A vending kiosk has a painted canopy with a decorative notch cut across it from side to side. One part must close the notch's floor and its sloping front side.

Datum: canopy centre line, front face of the notch's rear wall, top of the canopy.

- The canopy's hood is 1.5 mm steel, 940 mm wide outside, with upper corners of 135 mm outside radius.
- The notch in the hood has its floor 150 mm below the top, running 20 mm forward from the rear wall. From there its front edge rises in a straight line to 84 mm forward at the top.
- The part fits inside the hood and is joined to it all round; it may not stand proud of the hood's cut edges.
- It carries no load but a cleaner's hand. Indoors, in plain view.
- 300 a year.

Floor and front side meet in a straight line, so one folded sheet does both and saves a weld at the bottom of the notch, where dirt would collect. I use 1.5 mm DC01 like the hood, so the two weld together without one burning through first. It is laser cut and bent once.

The sheet is 937 mm wide, the hood's inside width. Its floor lies 1 mm below the notch's edge and its slope flush with it, so nothing stands proud. The front leans 23° from upright, since it runs 64 mm forward over a 150 mm rise.

The shoulders need care. The hood's inside corner is a 133.5 mm radius, but a leaning sheet cuts it at an angle, so the true outline is an ellipse: 133.5 mm across and 133.5 / cos 23° = 145 mm along the slope. A plain 133.5 mm radius would leave the shoulders up to 2.8 mm too full, and the sheet would jam in the hood's corners.

CAD program (CadQuery, mm):

```python
"""Notch slope. The canopy's centre line is x = 0, the front face of the notch's rear wall y = -45 and the canopy's top z = 1795; forward is -y."""

import math
import cadquery as cq

SIDES = (-1, 1)
THIN = 1.5
CANOPY_HALF = 470
CANOPY_TOP = 1795
CANOPY_CORNER = 135
NOTCH_REAR, NOTCH_LOW, NOTCH_FOOT, NOTCH_MOUTH = -45, 1645, 20, 84

lean = math.atan2(NOTCH_MOUTH - NOTCH_FOOT, CANOPY_TOP - NOTCH_LOW)
low, half, corner = NOTCH_LOW - 1, CANOPY_HALF - THIN, CANOPY_CORNER - THIN
foot = NOTCH_REAR - NOTCH_FOOT + math.tan(lean)
long, rise = (CANOPY_TOP - THIN - low) / math.cos(lean), corner / math.cos(lean)

# the folded sheet's section in (y, z), its bend still sharp
top = (foot - long * math.sin(lean), low + long * math.cos(lean))
outer_foot = foot - THIN * math.tan((math.pi / 2 - lean) / 2)
slope = (
    cq.Workplane("YZ")
    .polyline(
        [
            (NOTCH_REAR, low),
            (foot, low),
            top,
            (top[0] - THIN * math.cos(lean), top[1] - THIN * math.sin(lean)),
            (outer_foot, low - THIN),
            (NOTCH_REAR, low - THIN),
        ]
    )
    .close()
    .extrude(half, both=True)
)

# the bend has an inside radius of THIN
slope = slope.edges(cq.selectors.NearestToPointSelector((0, foot, low))).fillet(THIN)
slope = slope.edges(cq.selectors.NearestToPointSelector((0, outer_foot, low - THIN))).fillet(2 * THIN)

# its shoulders follow the hood
sheet = cq.Plane(origin=(0, foot, low), xDir=(1, 0, 0), normal=(0, -math.cos(lean), -math.sin(lean)))
shoulders = (
    cq.Workplane(sheet)
    .pushPoints([(side * (half - corner + CANOPY_HALF) / 2, long + (1 - rise) / 2) for side in SIDES])
    .rect(CANOPY_HALF - half + corner, rise + 1)
    .extrude(2 * THIN, both=True)
)
rounds = (
    cq.Workplane(sheet)
    .pushPoints([(side * (half - corner), long - rise) for side in SIDES])
    .ellipse(corner, rise)
    .extrude(2 * THIN, both=True)
)
slope = slope.cut(shoulders.cut(rounds))

result = slope
```
